This upright joins the two plates of a bench rack, 50.5 mm apart, and holds four bar magnets of 50 x 8 x 4 mm beside four test tubes. Measured from its centre, the tubes need round clearances of 13 mm diameter about x ±11.75, y ±12.25 mm, the magnets' outer faces lie at y ±5.6 mm on the same x, and two M3 screws run the full height at (±29, 0); pins of 3 x 12 mm stand 7 mm out of each end, at (-20, -1.5) and (20, 1.5) on top and at (-20, 1.5) and (20, -1.5) below, all seen from above. Magnets in opposite rows attract each other, a hand loads the rack with 50 N, temperatures run from -40 to 80 °C, the plates cover 70 x 40 mm, and 500 walls are made a year.

The wall must not disturb the field, so it is aluminium 6061-T6, anodised. An extrusion would suit the section, but 500 walls use only 25 m a year, so each is milled from both faces and drilled from both ends.

Channels 8.4 mm wide run right through and leave a 3.2 mm web, thinned to 2.2 mm by the silicone beds. The magnets pull themselves onto two lands, each 1.2 mm wide. Between the lands, a bed 6 mm wide and 0.5 mm deep holds soft silicone, which lets aluminium and magnet expand differently. The channels are 0.5 mm taller than the magnets, so the plates do not squeeze them.

The section is 68 x 21 mm, with flutes that clear the tubes. The screw bores are 4.5 mm, which forgives a small mismatch where the two drillings meet. The pins press into 2.98 mm holes, and a 2.8 mm pilot beyond stops them 5 mm deep.

The model, in OpenSCAD:

```openscad
/* Wall. */

$fn = 96;

EDGE_R = 1;
PITCH_X = 23.5;
PITCH_Y = 24.5;
HOLE_D = 13;  // 12x75 tube hole
MAGNET_L = 50;
MAGNET_W = 8;
MAGNET_T = 4;
SET_BACK = 0.15;  // of the pole face behind the hole's wall, so that tubes don't rub on the plating
BED_W = 6;
BED_DEPTH = 0.5;
SIDE_GAP = 0.2;
HEAD_ROOM = 0.5;
WALL_L = 68;
WALL_T = 21;
WALL_R = 4;
WALL_H = MAGNET_L + HEAD_ROOM;
CHANNEL_W = MAGNET_W + 2 * SIDE_GAP;
WEB_T = PITCH_Y - HOLE_D - 2 * (SET_BACK + MAGNET_T);
SCREW_SPAN = 58;
WALL_BORE_D = 4.5;
DOWEL_D = 3;
DOWEL_CHAMFER = 0.3;
DOWEL_SINK = 5;
DOWEL_SPAN = 40;
DOWEL_STAGGER = 3;  // staggered, so that a plate fits over the pins only one way up
DOWEL_PRESS_D = 2.98;
DOWEL_PILOT_D = 2.8;
DOWEL_PILOT_DEPTH = 5.5;
DOWEL_PRESS_DEPTH = DOWEL_SINK - DOWEL_CHAMFER + (DOWEL_D - DOWEL_PILOT_D) / 2;
EPS = 0.01;

// Two places on the x axis, or four about the origin, front row first.
function grid(span_x, span_y = 0) =
    let (rows = span_y > 0 ? [-span_y / 2, span_y / 2] : [0])
    [for (y = rows, x = [-span_x / 2, span_x / 2]) [x, y]];

PLACES = grid(PITCH_X, PITCH_Y);
SCREWS = grid(SCREW_SPAN);
DOWELS = [for (way = [-1, 1]) [way * DOWEL_SPAN / 2, way * DOWEL_STAGGER / 2]];  // looking at either end of the wall

module section() {
    difference() {
        offset(r = EDGE_R) offset(delta = -EDGE_R)
            difference() {
                offset(r = WALL_R)
                    square([WALL_L - 2 * WALL_R, WALL_T - 2 * WALL_R], center = true);
                for (p = PLACES)  // flutes that clear the tubes
                    translate(p) circle(d = HOLE_D);
            }
        for (p = grid(PITCH_X, WEB_T + WALL_T))  // magnet channels, with a bed for the silicone
            translate(p) {
                square([CHANNEL_W, WALL_T], center = true);
                square([BED_W, WALL_T + 2 * BED_DEPTH], center = true);
            }
        for (p = SCREWS)
            translate(p) circle(d = WALL_BORE_D);
    }
}

// Stepped holes, down from z = 0.
module dowel_holes() {
    for (p = DOWELS)
        translate(p) {
            translate([0, 0, -DOWEL_PRESS_DEPTH])
                cylinder(d = DOWEL_PRESS_D, h = DOWEL_PRESS_DEPTH + EPS);
            translate([0, 0, -DOWEL_PILOT_DEPTH])
                cylinder(d = DOWEL_PILOT_D, h = DOWEL_PILOT_DEPTH);
        }
}

module wall() {
    difference() {
        linear_extrude(height = WALL_H) section();
        rotate([180, 0, 0]) dowel_holes();
        translate([0, 0, WALL_H]) dowel_holes();
    }
}

wall();
```
